A servo's lead leaves its metal case here, and the wires mustn't chafe or pull out.

- Lead: three cores of 1.3 mm side by side, 3.9 x 1.3 mm, upright.
- Opening: 2.6 mm wide and 5.2 mm high, in a wall 1 mm thick. It is split by a case joint 2.3 mm above the lead's middle, so the part can be laid in before closing.
- Behind the wall the space is 4.2 mm wide and 5.2 mm high.
- Outside, 4 mm is free beyond the end face, and the case is 10 mm thick.
- Dust, damp air, -10 to 50 °C, with the lead flexed by hand during fitting.
- 4,000 a year.

A soft piece trapped by the case joint needs no glue or clip, so this is moulded in TPE. The neck is 2.8 x 5.4 mm in a 2.6 x 5.2 mm opening. Closing the case squeezes it by 0.1 mm a side onto the lead, which gives grip and keeps dust out.

Behind the wall, a heel 3.8 mm wide and 0.9 mm thick is too wide for the opening, so the grommet stays in place when the lead is pulled. The lead itself is held only by the squeeze, which a pull test must confirm. Outside, a 3.7 x 6 mm flange covers the gap all round.

The nose then tapers over 1.7 mm to 2.5 x 4.7 mm. It gets softer toward the tip, so the lead bends over a length and not at an edge. The whole projects 3 mm.

The passage is one 3.9 x 1.3 mm slot that fits all three cores, and a single slide in the mould can form it.

The part in FreeCAD (millimetres):

```python
"""Grommet. Origin: where the lead passes the case's end face; the nose points along +x."""

import math

import FreeCAD as App
import Part
from FreeCAD import Vector

CORE_D = 1.3
FLANGE_W, FLANGE_H, FLANGE_T, GROMMET_R = 3.7, 6, 1.3, 0.7
NOSE_L, NOSE_ROOT, NOSE_TIP = 1.7, (3.3, 5.3), (2.5, 4.7)
NECK_W, NECK_H, NECK_L, HEEL_W, HEEL_T = 2.6, 5.2, 1, 3.8, 0.9  # the heel lies behind the wall
NECK_SQUEEZE = 0.1


def rounded_rectangle(x, width, height, radius):
    y, z = width / 2, height / 2
    yi, zi = y - radius, z - radius
    m = radius * math.sqrt(0.5)
    return Part.Wire([
        Part.LineSegment(Vector(x, -yi, -z), Vector(x, yi, -z)).toShape(),
        Part.Arc(Vector(x, yi, -z), Vector(x, yi + m, -zi - m), Vector(x, y, -zi)).toShape(),
        Part.LineSegment(Vector(x, y, -zi), Vector(x, y, zi)).toShape(),
        Part.Arc(Vector(x, y, zi), Vector(x, yi + m, zi + m), Vector(x, yi, z)).toShape(),
        Part.LineSegment(Vector(x, yi, z), Vector(x, -yi, z)).toShape(),
        Part.Arc(Vector(x, -yi, z), Vector(x, -yi - m, zi + m), Vector(x, -y, zi)).toShape(),
        Part.LineSegment(Vector(x, -y, zi), Vector(x, -y, -zi)).toShape(),
        Part.Arc(Vector(x, -y, -zi), Vector(x, -yi - m, -zi - m), Vector(x, -yi, -z)).toShape(),
    ])


def slot(center, along, across, length, width):
    end = along * (length / 2)
    a = along * ((length - width) / 2)
    b = across * (width / 2)
    p1, p2, p3, p4 = center - a - b, center + a - b, center + a + b, center - a + b
    return Part.Face(Part.Wire([
        Part.LineSegment(p1, p2).toShape(),
        Part.Arc(p2, center + end, p3).toShape(),
        Part.LineSegment(p3, p4).toShape(),
        Part.Arc(p4, center - end, p1).toShape(),
    ]))


flange = Part.Face(rounded_rectangle(0, FLANGE_W, FLANGE_H, GROMMET_R)).extrude(Vector(FLANGE_T, 0, 0))
nose = Part.makeLoft([
    rounded_rectangle(FLANGE_T, *NOSE_ROOT, GROMMET_R),
    rounded_rectangle(FLANGE_T + NOSE_L, *NOSE_TIP, GROMMET_R),
], True)

# neck and heel
neck_w = NECK_W + 2 * NECK_SQUEEZE
neck_h = NECK_H + 2 * NECK_SQUEEZE
neck = Part.makeBox(NECK_L, neck_w, neck_h, Vector(-NECK_L, -neck_w / 2, -neck_h / 2))
heel = slot(
    Vector(-NECK_L - HEEL_T / 2, 0, -neck_h / 2), Vector(0, 1, 0), Vector(-1, 0, 0), HEEL_W, HEEL_T
).extrude(Vector(0, 0, neck_h))

grommet = flange.multiFuse([nose, neck, heel]).removeSplitter()

core = slot(
    Vector(-FLANGE_H, 0, 0), Vector(0, 0, 1), Vector(0, -1, 0), 3 * CORE_D, CORE_D
).extrude(Vector(2 * FLANGE_H, 0, 0))

result = grommet.cut(core).removeSplitter()
Part.show(result)
```
